- Job: two identical pieces, face to face on a hinge pin, snap a drone's folding arm onto its stops. The arm swings 115° between them.
- Pin: 2.5 mm, steel, through the middle of both.
- One piece is pressed into a fixed seat, 5.96 mm across and about 2.1 mm deep. The other slides along the pin in the arm's pocket, 6.1 mm across, and must turn with the arm.
- Both seats have two opposite slots, about 2 mm wide, out to 3.8 mm from the axis. The two pairs line up in mid-swing. In the arm they run 2.15 mm deeper than the sliding piece's back.
- A spring of 5.2 mm outside diameter bears on that back with 18 N at a stop, and about 25 N in mid-swing.
- With the arm on a stop the two backs are 3.55 mm apart; they may part by 0.95 mm more.
- At either stop: at least 25 mN·m holding torque, and a pull toward the stop from 15° away.
- Greased, outdoors, 800,000 a year.

The holding torque sets the ramps. At 2.4 mm radius and 38°, 18 N gives 18 x 2.4 x tan 38° = 34 mN·m before friction. Two lobes, 1.2 mm high, share the load evenly about the pin.

With the 1.0 mm base, the floors are 1.55 mm apart at a stop, so a lobe never bottoms and the ramps still push. They take hold about 20° before the stop. Between the ramps the lobes' tops slope by only 6°, and the cams part by at most 0.85 mm.

Acetal slides well enough on itself when greased, and moulding forms the screw-shaped ramps directly. Two legs reach 1.2 mm behind the base into the slots, with chamfered ends to find them. The 2.62 mm bore runs free on the pin. Two flats, 0.6 mm deep, take the gate's stub, which would otherwise rub in the pocket.

The lobes are 5.6 mm across, narrower than the base. At a stop the sliding piece's lobes stand about 0.7 mm deep in the fixed seat; in mid-swing they leave it, and must enter again. They have 0.18 mm a side there, and the bore lets the piece shift by 0.06 mm, which leaves 0.12 mm for the scatter between two mouldings. At 5.8 mm across only 0.02 mm would be left, and in some hinges they could scrape or catch on the seat's edge. The narrower lobes cost no torque before friction, since the ramps' lead sets it.

CAD program (build123d, mm):

```python
"""Hinge cam. Its floor lies on z = 0. Two lobes rise from it, whose ramps are screw faces; two legs key it."""

import math
from build123d import *

DRAFT = 1.0
FINE_DRAFT = 0.6
GATE_SUNK = 0.6  # depth of a flat that takes a gate's vestige
FOLD = 115
PIN_D = 2.5
PIN_PLAY = 0.12
CAM_D, CAM_BASE, CAM_LOBE = 6.0, 1.0, 1.2
CAM_RAMP, CAM_RAMP_R, CAM_ROOF = 38, 2.4, 6  # slope of the ramps at that radius, and of the lobes' tops
CAM_LEG = dict(inner=2.75, outer=3.8, wide=2.0, reach=1.2)  # they stand in their slots before the spring is pressed
CAM_GAP = 1.55  # between the floors of a pair with the arm on a stop: the ramps run on for 10 degrees beyond it


def polar(r, angle, at=(0, 0)):
    return (at[0] + r * math.cos(math.radians(angle)), at[1] + r * math.sin(math.radians(angle)))


def tan(angle):
    return math.tan(math.radians(angle))


def peg(at, root, tip, d, lean=FINE_DRAFT):
    """A round boss or cored hole along z, d across at its tip and wider toward its root."""
    plane = Plane((*at, root), z_dir=(0, 0, tip - root))
    return Solid.make_cone(d / 2 + abs(tip - root) * tan(lean), d / 2, abs(tip - root), plane)


def outline(points, radius=0):
    with BuildSketch() as sketch:
        with BuildLine():
            Polyline(*points, close=True)
        make_face()
        if radius:
            fillet(sketch.vertices(), radius)
    return sketch.sketch


def rectangle(x0, x1, y0, y1, radius=0):
    return outline([(x0, y0), (x1, y0), (x1, y1), (x0, y1)], radius)


def drawn(sketch, root, tip, lean=DRAFT):
    """The sketch at z = root, drawn to z = tip, narrowing by its draft."""
    with BuildPart() as solid:
        extrude(Pos(0, 0, root) * sketch, abs(tip - root), dir=(0, 0, tip - root))
        if lean:
            sides = [f for f in solid.faces() if abs(f.normal_at().Z) < 0.5]
            draft(sides, Plane((0, 0, root), z_dir=(0, 0, tip - root)), lean)
    return solid.part


def cam_legs(play=0.0):
    x0, x1, y = CAM_LEG["inner"] - play, CAM_LEG["outer"] + play, CAM_LEG["wide"] / 2 + play
    return [rectangle(x0, x1, -y, y), rectangle(-x1, -x0, -y, y)]


def cam_outline(play=0.0):
    with BuildSketch() as sketch:
        Circle(CAM_D / 2 + play)
        add(cam_legs(play))
    return sketch.sketch


rate = math.degrees(1 / (CAM_RAMP_R * tan(CAM_RAMP)))  # degrees for each mm of rise
foot = round(FOLD / 4 + rate * CAM_GAP / 2, 1)  # half of a lobe's angle on the floor
fan = outline([polar(1, -foot), polar(6, -foot), polar(6, foot), polar(1, foot)]).face()
with BuildPart() as cam:
    add(drawn(cam_outline(), 0, -CAM_BASE, 0))
    Box(2 * CAM_D, CAM_D - 2 * GATE_SUNK, 4 * CAM_BASE, mode=Mode.INTERSECT)  # flats, for the gate
    add([drawn(leg, -CAM_BASE, -CAM_BASE - CAM_LEG["reach"], 0) for leg in cam_legs()])
    chamfer(cam.edges().group_by(Axis.Z)[0].filter_by(Axis.X), 0.4)
    with BuildPart(mode=Mode.PRIVATE) as lobe:
        add(peg((0, 0), 0, CAM_LOBE + 0.1, CAM_D - 0.4, 0.1))  # clears the edge of the fixed seat, which it enters before each stop
        add(peg((0, 0), 2, 0, PIN_D + 0.9), mode=Mode.SUBTRACT)
        for s in (1, -1):
            add(Solid.extrude_linear_with_rotation(fan, (0, 0, 0), (0, 0, CAM_LOBE + 0.2), s * rate * (CAM_LOBE + 0.2)), mode=Mode.INTERSECT)
            split(bisect_by=Plane((0, 0, CAM_LOBE), z_dir=(0, s * tan(CAM_ROOF), 1)), keep=Keep.BOTTOM)
    with PolarLocations(0, 2):
        add(lobe.part)
    Cylinder((PIN_D + PIN_PLAY) / 2, 6, mode=Mode.SUBTRACT)

result = cam.part
```
